A servo drives one side of a small robot's upper arm. The other side needs a bearing support, which is this part.

Measure in mm from the point on the turret floor straight below the shoulder axis: y to the right from the robot's middle plane, z up.
- The shoulder axis is at z 27 and runs along y.
- The arm's left rail has its outer face at y -5.0. It turns on a nylon shoulder washer held by an M2.5 screw through this part.
- The floor has a slot 2.7 mm wide along y, with its end centres at -10 and 1, for one M2.5 screw and nut.
- On the left, a rotating screw tip passes at y -8.9, and the pivot screw's head needs 1.7 mm.
- At worst the arm pushes with 15 N, in any direction square to the shoulder axis.
- It is set against the rail by hand at assembly, in dry indoor use. 2,000 a year.

An L is enough: an upright that carries the pivot and a foot that clamps over the slot. Its outer face sits at y -6.6, so the pivot screw's head ends at -8.3, clear of the rotating tip by 0.6 mm. The foot points inwards under the arm, where there is room.

The upright is 8 mm wide and 1.5 mm thick, with its width along the direction of the forward push. Bending at the foot is 15 x 27 = 405 N·mm over 1.5 x 8² / 6 = 16 mm³, or 25 MPa, which the upright carries easily in 5052-H32.

The foot sets the thickness. The same 405 N·mm twists it where it leaves the bend. In 1 mm sheet, like the turret floor, that is 3.26 x 405 / (8 x 1²) = 165 MPa in shear, where 3.26 is the factor for a strip 8 times as wide as it is thick. 5052-H32 yields at about 110 MPa, so the worst push could leave the post bent. In 1.5 mm sheet the factor is 3.4 and the shear 3.4 x 405 / (8 x 1.5²) = 77 MPa, which the foot carries. The inside bend radius is 1.5 mm, to suit the sheet.

The foot is 10 mm deep. Its 2.7 mm hole lies 6.4 mm from the outer face, so the nut sits flat, clear of the bend. The slot lets the post slide up to 0.1 mm from the rail before it is tightened.

It is laser-cut and takes one bend. The top is rounded about the pivot.

CAD program (CadQuery, mm):

```python
"""Shoulder post. Stands on z = 0 with its outer face on y = 0; the foot points to +y."""

import cadquery as cq

SHEET = 1.5  # thickness of the post; at 1 the foot would yield in twist
FLOOR_T = 1  # thickness of the turret floor
BEND_R = 1.5  # inside radius of every bend
M25_HOLE = 2.7
SHOULDER_H = 28
POST_H = SHOULDER_H - FLOOR_T
POST_FOOT, POST_SCREW = 10, 6.4  # from the post's outer face
LINK_W = 8
BRACKET_R = 1.5

section = [
    (0, 0),
    (POST_FOOT, 0),
    (POST_FOOT, SHEET),
    (SHEET, SHEET),
    (SHEET, POST_H),
    (0, POST_H),
]
post = (
    cq.Workplane("YZ")
    .polyline(section)
    .close()
    .extrude(LINK_W / 2, both=True)
    .edges(cq.selectors.NearestToPointSelector((0, SHEET, SHEET)))
    .fillet(BEND_R)
    .edges(cq.selectors.NearestToPointSelector((0, 0, 0)))
    .fillet(BEND_R + SHEET)
    .edges("|Z and >Y")
    .fillet(BRACKET_R)
)

head = cq.Workplane("XZ").center(0, POST_H).circle(LINK_W / 2).extrude(-SHEET)
head_hole = cq.Workplane("XZ").center(0, POST_H).circle(M25_HOLE / 2).extrude(-SHEET)
foot_hole = cq.Workplane("XY").center(0, POST_SCREW).circle(M25_HOLE / 2).extrude(SHEET)

result = post.union(head).cut(head_hole).cut(foot_hole)
```
